- Centres a gripper's aluminium adapter plate on a robot's tool flange. A separate dowel sets the angle, and six M12 screws clamp the two faces together.
- The flange has a recess of 100 mm, 8 mm deep. The adapter has one of 100 mm, 6 mm deep, facing it. Each has a 1 mm chamfer at its mouth.
- The faces must touch, with nothing holding them apart.
- The middle stays open for a key to an oil plug on the axis; the adapter's hole for it is 25 mm.
- If the screws slip, a sideways load of 3.6 kN, from 180 kg at 20 m/s², comes on the ring.
- Grippers are changed often, by hand. 400 rings a year.

The two recesses together are 14 mm deep. The ring is 13.8 mm high, so 0.2 mm stays free and the faces meet. Its outside is 99.96 mm, a sliding fit that a fitter can engage by hand, with a 1 mm chamfer at each end to find the recess.

I turn it from 42CrMo4. It gets knocked each time a gripper goes on, and a burr on it would jam the next one. Strength isn't the question: 3.6 kN on the 100 × 4 mm that the chamfers leave of the aluminium recess is about 9 MPa.

The bore is 84 mm. That leaves a wall of 8 mm and far more room than the key needs.

CAD program (build123d, mm):

```python
"""Centring ring."""

from math import radians, tan
from typing import NamedTuple
from build123d import *

STOCK = 3
LEAD_IN = 1
PITCH = {3: 0.5, 4: 0.7, 5: 0.8, 6: 1, 8: 1.25, 10: 1.5, 12: 1.75, 16: 2, 20: 2.5, 24: 3}
TAP_DRILL = {3: 2.5, 4: 3.3, 5: 4.2, 6: 5, 8: 6.8, 10: 8.5, 12: 10.2, 16: 14, 20: 17.5, 24: 21}
DRILL_POINT, JIG_POINT = 140, 118
SLIP = 0.04
FLANGE_RECESS = 100


def spun(*points):
    """The body that the section (r, z) sweeps about z."""
    with BuildPart() as body:
        with BuildSketch(Plane.XZ):
            with BuildLine():
                Polyline(*points, close=True)
            make_face()
        revolve(axis=Axis.Z)
    return body.part


def ring(inner, outer, z0, z1):
    return spun((inner, z0), (outer, z0), (outer, z1), (inner, z1))


def point_length(d, angle=DRILL_POINT):
    return d / 2 / tan(radians(angle / 2))


def ream_drill(d):
    return round(d - (0.2 if d <= 13 else 0.5), 1)


def tap_pitch(cut):
    return cut.fine or PITCH[cut.d]


def tap_drill(cut):
    return cut.d - cut.fine if cut.fine else TAP_DRILL[cut.d]


def tap_depths(cut):
    """How deep the tap and its drill go."""
    pitch = tap_pitch(cut)
    return (cut.depth + 2 * pitch, cut.depth + 1) if cut.through else (cut.depth, cut.depth + 3 * pitch)


def removed_by(cut):
    """The metal that a feature takes away."""
    r, low, over = cut.d / 2, -cut.depth, 2 * STOCK
    if cut.kind == "face":
        return ring(0, r, 0, cut.depth or over)
    if cut.kind == "groove":
        return ring(cut.inner / 2, r, low, 1)
    if cut.kind == "undercut":
        return ring(0, r, low, 0)
    if cut.kind == "chamfer":
        return spun((0, -2 * LEAD_IN), (r - LEAD_IN, -2 * LEAD_IN), (r + LEAD_IN, 0), (0, 0))
    if cut.kind == "spot":
        return ring(0, r, low - cut.through, over)
    if cut.kind == "bore":
        return spun((0, low - cut.through), (r, low - cut.through), (r, -LEAD_IN), (r + LEAD_IN, 0), (0, 0))
    if cut.kind == "tap":
        core, (tapped, drilled) = tap_drill(cut), tap_depths(cut)
        if cut.through:
            return ring(0, r, -tapped, 1)
        return spun((0, -drilled - point_length(core)), (core / 2, -drilled), (core / 2, low), (r, low), (r, 1), (0, 1))
    if cut.jig:
        core = ream_drill(cut.d) if cut.kind == "ream" else cut.d
        return spun(*dict.fromkeys([(0, low - point_length(core, JIG_POINT)), (core / 2, low), (r, low), (r, 1), (0, 1)]))
    if cut.kind == "ream" and not cut.through:
        core = ream_drill(cut.d)
        return spun((0, low - 1 - point_length(core)), (core / 2, low - 1), (core / 2, low), (r, low), (r, 1), (0, 1))
    return spun((0, low - cut.through - point_length(cut.d)), (r, low - cut.through), (r, 1), (0, 1))


def machine(cuts):
    """Takes the features out of the part that is being built."""
    tools = [place * tool for cut in cuts for tool in [removed_by(cut).solid()] for place in cut.at]
    if tools:
        add(tools, mode=Mode.SUBTRACT)


class Turned(NamedTuple):
    """A lathe piece: steps (diameter, up to z) outside and inside from z = start, a thread (d, pitch, from, to) and later cuts."""
    start: float
    outside: list
    inside: list = []
    thread: tuple = ()
    cuts: list = []
    lead_in: float = LEAD_IN
    noses: dict = {}  # by a step's number, the cone (diameter, or 0 for that of the step before; length) at its start that leads a seal, bearing or seat on


def contour(piece, inside=False):
    """The points (r, z) along the outside or the bore, with a lead-in on each corner but those of a relief."""
    steps, way = (piece.inside or [(0, piece.outside[-1][1])], -1) if inside else (piece.outside, 1)
    sizes = [-way * 1000] + [d for d, _ in steps] + [-way * 1000]
    relief = [0 < k <= len(steps) and not inside and sizes[k - 1] > d < sizes[k + 1] for k, d in enumerate(sizes)]
    points, z, c = [], piece.start, piece.lead_in
    for k, (d, end) in enumerate(steps, 1):
        broken = [d > 0 and way * (d - sizes[n]) > 2 * c and not relief[n] for n in (k - 1, k + 1)]
        tip, length = piece.noses[k - 1] if k - 1 in piece.noses and not inside else (d - 2 * way * c, c)
        points += [((tip or sizes[k - 1]) / 2, z), (d / 2, z + length)] if broken[0] else [(d / 2, z)]
        points += [(d / 2, end - c), (d / 2 - way * c, end)] if broken[1] else [(d / 2, end)]
        z = end
    return list(dict.fromkeys(points))


CENTRING_RING = Turned(-6, [(FLANGE_RECESS - SLIP, 7.8)], [(84, 7.8)])
piece = CENTRING_RING

with BuildPart() as part:
    add(spun(*contour(piece), *contour(piece, inside=True)[::-1]))
    machine(piece.cuts)

result = part.part
```
